Four of these frame the cabin sides of a toy helicopter, two a side. Coordinates are in mm from the first end hole, in the frame's plane.

- Cross axles, 4.78 mm over arms 1.8 mm thick, are gripped at (0, 0) and (64, 32). They slide by hand with 5 to 12 N.
- Snap pins of 4.8 mm fit at (8, 0) to (48, 0) every 8 mm, and at (64, 16) and (64, 24). Each needs a 4.85 mm hole with recesses 6.2 x 0.8 mm on both faces.
- The cabin line slopes at 45 degrees from (48, 0) to (64, 16). A pin should also fit on the slope, 8 mm from either corner hole.
- A second frame shares the layer. Its hole line runs (56, 32), (8, 32), (-8, 16), (-8, 0), and its edge lies 3.7 mm to each side.
- Layers repeat every 8 mm. Pins pull out with 20 N.
- Yearly need: 200,000.

The second frame's hole line passes 8 mm from both of my end holes, so a width of 7.4 mm leaves a 0.6 mm gap. The thickness is 7.8 mm in an 8 mm layer. I mould it in ABS, with all holes and pockets cored from the two faces.

The slope is 22.6 mm long. Two round holes, each 8 mm from its corner, would lie 6.6 mm apart, and their 6.2 mm counterbores would leave only 0.4 mm of wall. One slot with end centres 6.6 mm apart takes a pin at either place.

The end holes clear the axle by 0.07 mm except at two flats 4.70 mm apart. A slit 1 mm wide runs 4.2 mm inward from each cross hole's centre, into the first pocket, so that the flats can spring apart by 0.08 mm. Elsewhere pockets leave a 1.2 mm web and walls of about 1 mm, which keeps the thickness even, except round the recesses: over their depth of 0.8 mm the wall thins to 0.5 mm toward a pocket and 0.6 mm toward the beam's edge.

CAD program (CadQuery, mm):

```python
"""Bent beam."""

import math
import cadquery as cq

PITCH = 8
HOLE = 4.85  # pin hole at its waist; the draft opens it to 4.9
CBORE, CBORE_DEEP = 6.2, 0.8  # its counterbore, on both faces
BEAM_T, BEAM_W = 7.8, 7.4  # beam section, along the holes and across them
AXLE, AXLE_ARM = 4.78, 1.8  # cross axle, over its arms and through one
CROSS_PLAY = 0.07  # a cross hole clears the axle by this much, over the arms and across each
GRIP = 0.08  # but for two flats on opposite arms, which spring apart by this much: 5 to 12 N to slide
DRAFT = 0.55
EDGE = 0.2  # rounding of a beam's edges
LEAD_IN = 0.3
RELIEF = 1.0
BEAM_RELIEF = 4.2
WEB = 1.2  # between the two pockets that core out a beam from hole to hole
POCKET_W, POCKET_BOSS, POCKET_R = 5.2, 7.25, 0.35
BENT_SLOT = 6.6  # between the end centres of the slot in a bent beam's slant


def cross(play=0):
    """Section of a cross axle, or with play of the room round it."""
    span, arm, root = AXLE + play, AXLE_ARM + play, 0.4
    return (
        cq.Sketch()
        .rect(span + 1, arm)
        .rect(arm, span + 1)
        .circle(span / 2, mode="i")
        .clean()
        .vertices(cq.selectors.BoxSelector((-arm, -arm, -1), (arm, arm, 1)))
        .fillet(root)
        .reset()
    )


def flare(outline, height, angle):
    """A solid that widens upward from its outline and keeps its corners sharp."""
    spread = height * math.tan(math.radians(angle))
    top = outline.offset2D(spread, "intersection")[0].moved(cq.Location((0, 0, height)))
    return cq.Workplane(obj=cq.Solid.makeLoft([outline, top]))


def cross_hole(deep):
    """A cross hole from its waist at z = 0 to its chamfered mouth. Only the flats at the ends of its y arms touch the axle."""
    section = cross(CROSS_PLAY).rect(PITCH, AXLE - GRIP, mode="i")
    outline = section.faces().val().outerWire()
    mouth = flare(outline, LEAD_IN, 45).translate((0, 0, deep - LEAD_IN))
    return flare(outline, deep, DRAFT).union(mouth)


def relief(start, end):
    """The slit along x that lets the two sides of a cross hole spring."""
    return (
        cq.Workplane("XY")
        .center((start + end) / 2, 0)
        .slot2D(end - start, RELIEF)
        .extrude(BEAM_T / 2, taper=-DRAFT)
    )


def pocket():
    """The waisted pocket between two holes of a beam."""
    x = (PITCH - math.sqrt(POCKET_BOSS**2 - POCKET_W**2)) / 2
    y = POCKET_W / 2
    waist = (PITCH - POCKET_BOSS) / 2
    outline = (
        cq.Workplane("XY")
        .moveTo(-x, -y)
        .lineTo(x, -y)
        .threePointArc((waist, 0), (x, y))
        .lineTo(-x, y)
        .threePointArc((-waist, 0), (-x, -y))
        .wire()
        .val()
    )
    section = cq.Sketch().face(outline).vertices().fillet(POCKET_R).reset()
    return (
        cq.Workplane("XY", origin=(0, 0, WEB / 2))
        .placeSketch(section)
        .extrude(BEAM_T / 2, taper=-DRAFT)
    )


corners = [(0, 0), (6, 0), (8, 2), (8, 4)]

corners = [cq.Vector(*c) * PITCH for c in corners]
holes, pockets, slots = corners[:1], [], []
for a, b in zip(corners, corners[1:]):
    way, length = (b - a).normalized(), (b - a).Length
    angle = math.degrees(math.atan2(way.y, way.x))
    along = lambda s: cq.Location(a + way * s, cq.Vector(0, 0, 1), angle)
    if way.x and way.y:
        slots.append(along(length / 2))
        pockets += [along(PITCH / 2), along(length - PITCH / 2)]
        holes.append(b)
    else:
        steps = range(1, round(length / PITCH) + 1)
        pockets += [along(PITCH * (k - 0.5)) for k in steps]
        holes += [a + way * (PITCH * k) for k in steps]
# the two end holes are cross holes, their slits pointing inward
crossed = [
    cq.Location(cq.Plane(end, inner - end, cq.Vector(0, 0, 1)))
    for end, inner in ((corners[0], corners[1]), (corners[-1], corners[-2]))
]
holes = holes[1:-1]

part = (
    cq.Workplane("XY")
    .polyline(corners)
    .offset2D(BEAM_W / 2)
    .extrude(BEAM_T / 2, taper=DRAFT)
    .faces(">Z")
    .edges()
    .fillet(EDGE)
)
for place in pockets:
    part = part.cut(pocket().val().moved(place))
for width, z in ((HOLE, 0), (CBORE, BEAM_T / 2 - CBORE_DEEP)):
    level = cq.Workplane("XY", origin=(0, 0, z))
    part = part.cut(level.pushPoints(holes).circle(width / 2).extrude(BEAM_T, taper=-DRAFT))
    for place in slots:
        slot = (
            cq.Workplane("XY", origin=(0, 0, z))
            .slot2D(BENT_SLOT + width, width)
            .extrude(BEAM_T, taper=-DRAFT)
        )
        part = part.cut(slot.val().moved(place))
for place in crossed:
    part = part.cut(cross_hole(BEAM_T / 2).val().moved(place))
    part = part.cut(relief(0, BEAM_RELIEF).val().moved(place))

result = part.mirror("XY", union=True)
```
